One side of a robot's wrist needs a pivot with a drive shaft running through it. Measure along the pivot axis from the wrist's centre. The fixed housing has a 62 H7 bore and a face at 41 mm, 90 mm across, with six M5 threads at 37 mm radius, spaced 50° apart. Inside the housing a bevel gear turns on a crossing axis, and its teeth reach out to 29.3 mm; short of 33, the piece may be no more than 45 mm across. The moving cheek starts at 52. It turns ±125° on a 60 x 85 x 13 ball bearing that ends at 73, with a 60 x 80 x 7 lip seal just inside it. The shaft within runs at up to 2,700 rpm on two 20 x 42 x 12 bearings, beginning at 26 and 61, whose outer rings are glued. Expect up to 1,300 N from the wrist. 1,000 a year.

One hollow turned piece can locate in the housing, carry the cheek outside and hold the shaft's bearings inside. I use C45 and grind the two inner seats in one holding, so they stay in line.

A 61.96 mm spigot centres it from 33 to 41. Further in, the outside drops to 45 mm and passes the bevel gear's teeth by 0.6 mm, which leaves 1.5 mm of wall round the inner bearing. The 87 mm flange ends at 50, which leaves the moving cheek 2 mm. There is no room for screw heads above it, so they sink 5.5 mm into the 9 mm flange. From there to 73 the outside is 60 mm, a single ground journal for both seal and bearing.

Inside, the seats are 42.02 mm for glued rings, with a 37 mm bore between them as shoulder. That leaves 9 mm of wall under the big bearing. At a 16 mm overhang, 1,300 N makes only about 21 N m at the flange.

The model, in build123d:

```python
"""Trunnion."""

import math
from dataclasses import dataclass
from build123d import *

PITCH = {3: 0.5, 4: 0.7, 5: 0.8, 6: 1, 8: 1.25, 10: 1.5, 12: 1.75, 20: 2.5}
TAP_DRILL = {3: 2.5, 4: 3.3, 5: 4.2, 6: 5, 8: 6.8, 10: 8.5, 12: 10.2, 20: 17.5}
CLEARANCE = {3: 3.4, 4: 4.5, 5: 5.5, 6: 6.6, 8: 9, 10: 11, 12: 13.5, 20: 22}
CAP_HEAD = {3: (5.5, 2.5), 4: (7, 3), 5: (8.5, 4), 6: (10, 5), 8: (13, 6), 10: (16, 8), 12: (18, 10), 20: (30, 17)}  # ISO 4762: head, key
DRILL_POINT = 118
LEAD_IN = 0.5


def to_z(x, y, z, way=1):
    return Plane((x, y, z), x_dir=(1, 0, 0), z_dir=(0, 0, way))


def turned(plane, angle):
    return Plane(plane.location * Rot(0, 0, angle))


def polar(radius, angle):
    return radius * math.cos(math.radians(angle)), radius * math.sin(math.radians(angle))


def steps(start, *lengths):
    """Corners (radius, z) of a stepped shaft or bore, from (diameter, z where it ends) in turn."""
    ends = [start, *(z for _, z in lengths)]
    return tuple(corner for (d, z), before in zip(lengths, ends) for corner in ((d / 2, before), (d / 2, z)))


def outline_of(corners, plane=Plane.XY):
    """A sketch through corners (x, y); a third number rounds that corner."""
    with BuildSketch(plane) as sketch:
        with BuildLine():
            Polyline(*[c[:2] for c in corners], close=True)
        make_face()
        for x, y, radius in (c for c in corners if len(c) == 3):
            fillet(sketch.vertices().sort_by_distance((x, y, 0))[0], radius)
    return sketch.sketch


def revolved(corners, plane=Plane.XY, mode=Mode.ADD):
    """Revolves the corners (radius, z) about the plane's normal."""
    half = Plane(plane.origin, x_dir=plane.x_dir, z_dir=-plane.y_dir)
    revolve(outline_of(corners, half), Axis(plane.origin, plane.z_dir), mode=mode)


@dataclass(eq=False)
class Holes:
    """Holes from the plane inward. A tapped one has its major diameter as deep as the thread; a spot face (diameter, height) stands on the plane."""
    name: str
    plane: Plane
    at: tuple
    d: float
    depth: float
    tap: float = 0
    thread: float = 0
    pitch: float = 0
    spot: tuple = ()
    reamed: bool = False

    @property
    def drill(self):
        return round(self.d - 0.3, 1) if self.reamed else self.d

    def cut(self):
        r, top = self.drill / 2, self.spot[1] if self.spot else 0
        mouth = [(self.spot[0] / 2, top), (self.spot[0] / 2, 0)] if self.spot else []
        wide, deep = (self.tap / 2, self.thread) if self.tap else (self.d / 2, self.depth - 0.5)
        wall = [(wide, 0), (wide, -deep), (r, -deep)] if wide > r else [(r, 0)]
        with BuildPart(mode=Mode.PRIVATE) as hole:
            revolved([(0, top), *mouth, *wall, (r, -self.depth), (0, -self.depth - r / math.tan(math.radians(DRILL_POINT / 2)))])
        with Locations(self.plane), Locations(*self.at):
            add(hole.part, mode=Mode.SUBTRACT)


def tapped(name, plane, at, m, thread, spot=()):
    return Holes(name, plane, at, TAP_DRILL[m], thread + math.ceil(2.5 * PITCH[m]), m, thread, PITCH[m], spot)


def machine(*groups):
    for group in groups:
        for feature in group:
            feature.cut()


@dataclass(frozen=True)
class Screws:
    """A set of cap screws. Planes given to it lie on the joint, their normal toward the heads."""
    m: int
    length: int
    grip: float
    at: tuple = ((0, 0),)

    def tapped(self, name, joint, through=0):
        return tapped(name, joint, self.at, self.m, through + math.ceil(2 * PITCH[self.m]) if through else self.length - self.grip + math.ceil(1.6 * PITCH[self.m]))

    def clear(self, name, joint, sunk=0):
        return Holes(name, joint.offset(self.grip), self.at, CLEARANCE[self.m], self.grip + 1, spot=(CAP_HEAD[self.m][0] + (1 if self.m < 8 else 2), sunk) if sunk else ())

    def places(self, joint):
        return [joint.location * Pos(x, y, self.grip) for x, y in self.at]


@dataclass(frozen=True)
class Round:
    """A turned piece about z: corners (radius, z) of its outside and its bore, both with z rising. Square outer corners are chamfered."""
    outer: tuple
    inner: tuple = ()

    def corners(self):
        inner = self.inner or ((0, self.outer[0][1]), (0, self.outer[-1][1]))
        ring, out = [Vector(c) for c in (*self.outer, *inner[::-1])], []
        for before, here, after in zip(ring[-1:] + ring, ring, ring[1:] + ring):
            come, go = here - before, after - here
            ease = min(LEAD_IN, 0.4 * come.length, 0.4 * go.length)
            square = here.X >= 5 and come.normalized().cross(go.normalized()).Z > 0.999 and abs(come.X * come.Y) < 1e-9
            out += [here - come.normalized() * ease, here + go.normalized() * ease] if square else [here]
        return [(c.X, c.Y) for c in out]


@dataclass(frozen=True)
class Mitre:
    """Straight mitre teeth about z, their apex at the origin, one of them on +x."""
    module: float
    count: int
    face: float

    @property
    def cone(self):
        return self.module * self.count / math.sqrt(2)

    @property
    def toe(self):
        return 1 - self.face / self.cone

    def corner(self, share, height):
        """(radius, z) at a share of the cone's length, height above the pitch cone as at the heel."""
        return share * (self.cone + height) / math.sqrt(2), share * (self.cone - height) / math.sqrt(2)

    def blank(self, back):
        """From the tip at the toe over the heel, and down the back cone to z = back."""
        return self.corner(self.toe, self.module), self.corner(1, self.module), (self.cone * math.sqrt(2) - back, back)

    def flank(self, points):
        """Half of a gap at the heel, an involute of the back cone: (across, height) from the root to past the tip."""
        pitch, out = self.cone, []
        for k in range(points):
            r = pitch + (2.4 * k / (points - 1) - 1.25) * self.module
            half = math.pi * self.module / 2 / pitch - tooth_angle(self.module, pitch, r, MITRE_BACKLASH * self.module)
            out.append((r * math.sin(half), r * math.cos(half) - pitch))
        return out


def tooth_angle(module, pitch, r, backlash):
    """Half the angle that a 20 degree involute tooth fills at radius r."""
    base = pitch * math.cos(math.radians(20))
    roll = [math.acos(min(1, base / radius)) for radius in (pitch, r)]
    return (math.pi * module / 2 - backlash) / 2 / pitch + math.tan(roll[0]) - roll[0] - math.tan(roll[1]) + roll[1]


MITRE_BACKLASH = 0.03
B6004 = (20, 42, 12)
B6806 = (30, 42, 7)
B6808 = (40, 52, 7)
B6902 = (15, 28, 7)
B6912 = (60, 85, 13)
SLIP = 0.04
SEAT_6004, SEAT_6806, SEAT_6808, SEAT_6902 = (size[1] + 0.02 for size in (B6004, B6806, B6808, B6902))  # G6: the outer ring slides in, on retaining compound
CROSS_BEARINGS = (26, 61)
CHEEK_FLOOR = CROSS_BEARINGS[1] + B6004[2]
NOSE_BORE = 62
TRUNNION_SEAT = 41
CROSS_BORE = (SEAT_6004, CROSS_BEARINGS[0] + B6004[2]), (37, CROSS_BEARINGS[1])
TRUNNION = Round(steps(CROSS_BEARINGS[0], (45, 33), (NOSE_BORE - SLIP, TRUNNION_SEAT), (87, 50), (B6912[0], CHEEK_FLOOR)), steps(CROSS_BEARINGS[0], *CROSS_BORE, (SEAT_6004, CHEEK_FLOOR)))
TRUNNION_SCREWS = Screws(5, 12, 3.5, tuple(polar(37, a) for a in range(-125, 126, 50)))


def gear_outline(teeth):
    root, base, tip = teeth.root_d / 2, teeth.radius * math.cos(math.radians(20)), teeth.tip_d / 2
    foot, step, edges = max(root, base), 360 / teeth.count, []
    radii = [foot + (tip - foot) * share for share in (0, 0.15, 0.4, 0.7, 1)]
    thinning = teeth.backlash - 2 * teeth.shift * teeth.module * math.tan(math.radians(20))
    halves = [math.degrees(tooth_angle(teeth.module, teeth.radius, r, thinning)) for r in radii]
    for middle in (k * step for k in range(teeth.count)):
        for side in (-1, 1):
            flank = [Vector(polar(r, middle + side * half)) for r, half in zip(radii, halves)]
            edges.append(Edge.make_spline(flank))
            if base > root:
                edges.append(Edge.make_line(polar(root, middle + side * halves[0]), flank[0]))
        edges.append(Edge.make_three_point_arc(*(polar(tip, middle + a) for a in (-halves[-1], 0, halves[-1]))))
        edges.append(Edge.make_three_point_arc(*(polar(root, middle + a) for a in (halves[0], step / 2, step - halves[0]))))
    return Wire.combine(edges)[0]


def spur_teeth(teeth):
    """Cuts the gaps into a blank."""
    waste = Face(Wire.make_circle(teeth.tip_d / 2 + 2), [gear_outline(teeth)])
    extrude(Pos(0, 0, teeth.start) * waste, teeth.end - teeth.start, dir=(0, 0, 1), mode=Mode.SUBTRACT)


def mitre_teeth(mitre):
    sections = []
    for share in (0.55, 1.1):
        left, right = ([Vector(mitre.corner(share, height)[0], side * share * across, mitre.corner(share, height)[1]) for across, height in mitre.flank(13)] for side in (1, -1))
        sections.append(Wire([Edge.make_spline(left), Edge.make_line(left[-1], right[-1]), Edge.make_spline(right[::-1]), Edge.make_line(right[0], left[0])]))
    with PolarLocations(0, mitre.count, 180 / mitre.count):
        add(Solid.make_loft(sections, ruled=True), mode=Mode.SUBTRACT)


def turned_piece(shape, *cuts, teeth=None):
    with BuildPart() as piece:
        revolved(shape.corners(), turned(Plane.XY, 180))
        if teeth:
            mitre_teeth(teeth) if isinstance(teeth, Mitre) else spur_teeth(teeth)
        machine(cuts)
    return piece.part


TRUNNION_HOLES = TRUNNION_SCREWS.clear("screws", to_z(0, 0, TRUNNION_SEAT), 5.5)

result = turned_piece(TRUNNION, TRUNNION_HOLES)
```
